Needed 12,000 times a year, this part holds a thin split ring closed over the turning seam of a robot joint and covers the ring's slit against dust and splashes. The ring is 114 mm in outside diameter and 5.7 mm wide, and lies in a groove 6 mm wide between rims of 116 and 117.2 mm diameter. The part must be put on over those rims by hand, without tools that could scratch them, and must still grip when the seam reaches 80 °C. Oil mist and grease may reach it.

The part has to stretch over a 117.2 mm rim and then close on 114 mm, so it is an endless rubber band. NBR stands the oil and grease.

It is moulded with a bore of 109 mm, 5 mm under the ring it holds. Rubber grows by roughly 1% between 20 and 80 °C, a moulded bore of this size varies by about 0.7 mm either way, and NBR kept stretched in the heat takes a lasting set. With a bore of 112.4 mm the stretch in place would be 1.4%, of which only 0.4% remains when warm, under 0.5 mm of diameter, and the band could go slack at 80 °C. The 109 mm bore gives 4.6% of stretch, or 3.9% when it is 0.7 mm over size; even if half of that is lost to set, more is left than the 1% that heat takes.

With the 109 mm bore, passing the larger rim takes 7.5%, and working the band along the arm over a whole joint about 29%; both are possible by hand.

The section is a plain rectangle, 2.3 mm thick and 5.7 mm wide. The width matches the ring; stretched in place, the band narrows to about 5.6 mm and leaves 0.4 mm of side play, so it does not rub hard on the groove wall that turns past it.

CAD program (FreeCAD, mm):

```python
"""Large band. Moulded under size, so that it closes the split slide ring on both its lands."""

import FreeCAD as App
import Part
from FreeCAD import Vector

# the seam: bright rim, the start of the housing's skin, the housing's nose
bright = 3.5
skin_z = 9.5
nose_r = 56.2

SLIDE_T = 0.8
SLIDE_PLAY = 0.3
BAND_T = 2.3
BAND_STRETCH = 2.5  # on the radius; it outlasts heat, set and the mould's tolerance


def make_ring(inner, outer, z0, z1):
    base = Vector(0, 0, z0)
    return Part.makeCylinder(outer, z1 - z0, base).cut(Part.makeCylinder(inner, z1 - z0, base))


bore = nose_r + SLIDE_T - BAND_STRETCH

result = make_ring(bore, bore + BAND_T, bright + SLIDE_PLAY, skin_z)
Part.show(result)
```
